Under the saw's table this part separates the lower pulley from the drive and supports the scrap pan. Take the pulley's axis and the flat side of column and cross rail as datums. M5 threads lie 120 mm forward and 236 mm up, and 226 mm back at 124 mm down and 146 mm up. A 64 mm bearing housing passes through on the axis and moves 10 mm up and 5 mm down; a 96 mm rubber disc on it covers the gap round it. The endless blade, 16 mm wide, runs 225 mm before and behind the axis, centred 57 mm out, and is fitted from the open side; two scrapers flank its front run within 10.5 mm. The pan's 3 mm flange, 548 mm wide and centred on the axis, stands 442 mm below the axis and its top edge 249 mm above; its mouth, 494 mm wide at the panel, reaches 155.5 mm out; full, it weighs about 100 N. The lower blade guide starts at 261 mm up. Fingers must be kept out from above. Washed daily; 800 a year.

Wall, pan support and finger guard can all be folded from one sheet, so the panel is 2.5 mm 304, laser cut and bent.

The bottom edge is turned up through 180 degrees into a groove 5 mm wide. The pan's 3 mm flange drops in with room to tilt. The top edge is bent out into a hood reaching 155 mm from the column, in the gap between pan and blade guide. The front edge has a 26 mm rim.

The hood has two slots, 8 mm wide and open at the outer edge, so the endless blade slides in sideways. Round the front run a window 24 mm square clears the scrapers.

The opening for the bearing housing is 67 mm wide and 81 mm high, which covers its movement. The three screw holes are 7 mm for M5, to absorb the welded stand's errors. Two 4.1 mm holes in the hood take rivets for the pan's clip.

The part in CadQuery (millimetres):

```python
"""Lower panel.

The result's origin lies on the pulley's axis, in the panel's outer face, 2.5 mm out from the column's side; x points out, y back and z up.
"""

import math

import cadquery as cq

SETTING = 2  # added to a screw's diameter where a piece is set on the welded stand
SHEET = 2.5
TUBE = 50
REAR = 641
TOP_RAIL = 740
COLUMN = 100
COLUMN_X = -107
COLUMN_Y = REAR - TUBE / 2 - COLUMN / 2
COLUMN_SIDE = COLUMN_X + COLUMN / 2
BLADE_T = 0.56
PULLEY_R = 225
PULLEY_Y = 340
LOWER_Z = 504
BLADE_Y = PULLEY_Y - PULLEY_R
HOUSING_D = 64
SLOT_Y = BLADE_Y - BLADE_T / 2
PANEL_Y, PANEL_Z, PANEL_RIM, PANEL_FACE = (60, 614), (62, 763), 26, COLUMN_SIDE + SHEET
HOOD_X, HOOD_Y, HOOD_SLOT, HOOD_WINDOW = 98, (80, 594), 8, 12  # keeps fingers out of the pan
PAN_GROOVE = 4
PANEL_SCREWS = [(220, TOP_RAIL), (COLUMN_Y, 380), (COLUMN_Y, 650)]
PAN_CLIP_RIVETS = (16, 30)


def block(x, y, z):
    size = (x[1] - x[0], y[1] - y[0], z[1] - z[0])
    return cq.Workplane().box(*size, centered=False).translate((x[0], y[0], z[0]))


def bend_radius(t):
    return 4 * t if t < 1 else t if t < 3 else 1.25 * t if t < 6 else 1.5 * t


def bend_zone(t):
    return bend_radius(t) + t


def flange(plane, origin, side, leg, length):
    """A wall that stands out along +x of the plane, bent from the sheet's +y edge (side 1) or -y edge (side -1): leg is its straight length."""
    r, outer = bend_radius(SHEET), bend_zone(SHEET)
    k = math.sqrt(0.5)
    return (
        cq.Workplane(plane, origin=origin)
        .moveTo(-outer, 0)
        .threePointArc((-outer * k, side * outer * k), (0, side * outer))
        .lineTo(leg, side * outer)
        .lineTo(leg, side * r)
        .lineTo(0, side * r)
        .threePointArc((-r * k, side * r * k), (-r, 0))
        .close()
        .extrude(length)
    )


r, e, u, hood = bend_radius(SHEET), bend_zone(SHEET), HOOD_WINDOW, (PANEL_Z[1] - SHEET, PANEL_Z[1])
front, bottom, top = PANEL_Y[0] + e, PANEL_Z[0], PANEL_Z[1] - e
bend_x = PANEL_FACE + r

sheet = block((COLUMN_SIDE, PANEL_FACE), (front, PANEL_Y[1]), (bottom, top))
rim = flange("XY", (bend_x, front, bottom + 12), -1, PANEL_RIM - e, top - bottom - 12)
groove = (
    cq.Workplane("XZ", origin=(bend_x, PANEL_Y[1], bottom))
    .moveTo(-e, 0)
    .threePointArc((0, -e), (e, 0))
    .lineTo(e, PAN_GROOVE)
    .lineTo(r, PAN_GROOVE)
    .lineTo(r, 0)
    .threePointArc((0, -r), (-r, 0))
    .close()
    .extrude(PANEL_Y[1] - front - e)
)
hood_wall = flange("XZ", (bend_x, HOOD_Y[1], top), 1, HOOD_X - COLUMN_SIDE - e, HOOD_Y[1] - HOOD_Y[0])
panel = sheet.union(rim).union(groove).union(hood_wall)

for y in (PULLEY_Y - PULLEY_R, PULLEY_Y + PULLEY_R):
    panel = panel.cut(block((-u, HOOD_X), (y - HOOD_SLOT / 2, y + HOOD_SLOT / 2), hood))
panel = panel.cut(block((-u, u), (SLOT_Y - u, SLOT_Y + u), hood))

housing_slot = (
    cq.Workplane("YZ", origin=(COLUMN_SIDE, PULLEY_Y, LOWER_Z + 2.5))
    .slot2D(14 + HOUSING_D + 3, HOUSING_D + 3, 90)
    .extrude(SHEET)
)
screws = (
    cq.Workplane("YZ", origin=(COLUMN_SIDE, 0, 0))
    .pushPoints(PANEL_SCREWS)
    .circle((5 + SETTING) / 2)
    .extrude(SHEET)
)
rivets = (
    cq.Workplane("XY", origin=(0, 0, hood[0]))
    .pushPoints([(x, PULLEY_Y) for x in PAN_CLIP_RIVETS])
    .circle(4.1 / 2)
    .extrude(SHEET)
)
panel = panel.cut(housing_slot).cut(screws).cut(rivets)

result = panel.translate((-PANEL_FACE, -PULLEY_Y, -LOWER_Z))
```
